Four of these to a car, 4,000 a year, carry the glued rubber tyres of a 930 g indoor race car. Taking the wheel's inner face as datum, a 12 mm drive hexagon lies from 9 to 14 mm, an M4 thread reaches 23.5 mm and takes a 9 mm washer and a 7 mm lock nut, and a fixed 14 mm barrel enters the wheel to 7.4 mm. The tyre is 26 mm wide, with beads that sit on a 48.8 mm diameter and hook behind edges of 51.5 mm; the wheel passes up to 0.09 N m, and in a bend 4.5 N upward and 3.6 N sideways at the tread.

ABS takes glue well and moulds to a clean face, and at 4,000 a year a tool with two slides is justified. The slides form the tyre's seat between two 1.4 mm lips; the rest opens along the axle.

The hub starts 9.5 mm from the inner face, clear of the barrel. Its hexagonal pocket is 12.2 mm across flats and 4.5 mm deep. A 3 mm floor separates it from the nut's seat, and that floor is what the nut clamps against the hexagon. At the hexagon's corners the hub wall is only about 1 mm, so this is where a hard-driven rim would split.

Ten spokes, widening from about 2.8 mm at the hub to 4.4 mm at the edge, carry the load outward in a dished face. The barrel's wall is 1.3 to 1.6 mm thick, since its bore has half a degree of draft. The nut sits in a 10.4 mm recess.

The part in FreeCAD (millimetres):

```python
"""Rim."""

import math
import FreeCAD as App
import Part
from FreeCAD import Vector

HALF_WIDTH = 83
DRAFT = 0.5
TYRE_W = 26
WHEEL_Y = HALF_WIDTH - TYRE_W  # inner face
RIM_D, RIM_SEAT_D, RIM_BORE, RIM_LIP = 51.5, 48.8, 45.6, 1.4
SPOKES, SPOKE_TIP_W, SPOKE_ROOT_W = 10, 4.6, 2.8
HUB_D, HUB_BACK, HUB_FRONT, NUT_SEAT, NUT_RECESS_D = 16.4, 9.5, 19.5, 17, 10.4
HEX_AF, HEX_L, HEX_Y = 12, 5, 66  # 12 mm hexagon of 1/10 model car wheels
THREAD_D = 4


def section(corners):
    """Half of a round piece, as (radius, z) or (radius, z, corner radius)."""
    points = [Vector(c[0], 0, c[1]) for c in corners]
    bends = []
    for i, corner in enumerate(corners):
        point = points[i]
        if len(corner) == 2:
            bends.append([point])
            continue
        radius = corner[2]
        before = (points[i - 1] - point).normalize()
        after = (points[(i + 1) % len(points)] - point).normalize()
        half = before.getAngle(after) / 2
        inward = (before + after).normalize()
        start = point + before * (radius / math.tan(half))
        middle = point + inward * (radius / math.sin(half) - radius)
        end = point + after * (radius / math.tan(half))
        bends.append([start, middle, end])
    edges = []
    for i, bend in enumerate(bends):
        edges.append(Part.LineSegment(bends[i - 1][-1], bend[0]).toShape())
        if len(bend) == 3:
            edges.append(Part.Arc(*bend).toShape())
    return Part.Face(Part.Wire(edges))


def revolved(corners):
    return section(corners).revolve(Vector(0, 0, 0), Vector(0, 0, 1), 360)


def drafted(length, angle=DRAFT):
    return length * math.tan(math.radians(angle))


def hexagon(across_flats, z):
    radius = across_flats / 2 / math.cos(math.radians(30))
    points = [Vector(radius * math.cos(math.radians(60 * i)), radius * math.sin(math.radians(60 * i)), z) for i in range(6)]
    return Part.makePolygon(points + points[:1])


def spoke_outline(z, inset):
    """The outline of a spoke along X, moved in by inset on all sides."""
    start, end = HUB_D / 2 - 2, RIM_SEAT_D / 2
    slope = (SPOKE_TIP_W - SPOKE_ROOT_W) / 2 / (end - start)
    side = inset * math.hypot(1, slope)
    x1, x2 = start + inset, end - inset
    y1 = SPOKE_ROOT_W / 2 + slope * inset - side
    y2 = SPOKE_TIP_W / 2 - slope * inset - side
    points = [Vector(x1, -y1, z), Vector(x2, -y2, z), Vector(x2, y2, z), Vector(x1, y1, z)]
    return Part.makePolygon(points + points[:1])


def rim_face():
    """The dished front of the spokes, from the hub to the lip."""
    return [(HUB_D / 2, HUB_FRONT), (17, TYRE_W - 1.8), (RIM_BORE / 2, TYRE_W - 0.5)]


lip, seat, bore, hub = RIM_D / 2, RIM_SEAT_D / 2, RIM_BORE / 2, HUB_D / 2
root, crown, tip = rim_face()

dish = revolved([(hub - 1, HUB_FRONT), root, (*crown, 15), tip, (bore + 0.6, TYRE_W - 0.5), (bore + 0.6, TYRE_W - 4), (17, TYRE_W - 5.5), (hub - 1, HUB_BACK + 4)])
spoke = Part.makeLoft([spoke_outline(TYRE_W, 0), spoke_outline(0, drafted(TYRE_W, 2 * DRAFT))], True, True)
spokes = [dish.common(spoke.rotated(Vector(0, 0, 0), Vector(0, 0, 1), 90 + i * 360 / SPOKES)) for i in range(SPOKES)]

barrel = revolved([(bore + drafted(TYRE_W) + 0.05, 0), (lip, 0), (lip, RIM_LIP - 0.3), (seat, RIM_LIP), (seat, TYRE_W - RIM_LIP), (lip, TYRE_W - RIM_LIP + 0.3),
                   (lip, TYRE_W), (bore + 0.9, TYRE_W), tip])
centre = revolved([(THREAD_D / 2 + 0.1, HUB_BACK), (hub - 0.15, HUB_BACK), root, (NUT_RECESS_D / 2 + 0.2, HUB_FRONT),
                   (NUT_RECESS_D / 2, NUT_SEAT), (THREAD_D / 2 + 0.1, NUT_SEAT)])
rim = barrel.multiFuse(spokes + [centre]).removeSplitter()

hex_depth = HEX_Y + HEX_L - WHEEL_Y - HUB_BACK
hex_recess = Part.makeLoft([hexagon(HEX_AF + 0.2, HUB_BACK), hexagon(HEX_AF + 0.2 - 2 * drafted(hex_depth), HUB_BACK + hex_depth)], True, True)
rim = rim.cut(hex_recess)

result = rim
Part.show(result)
```
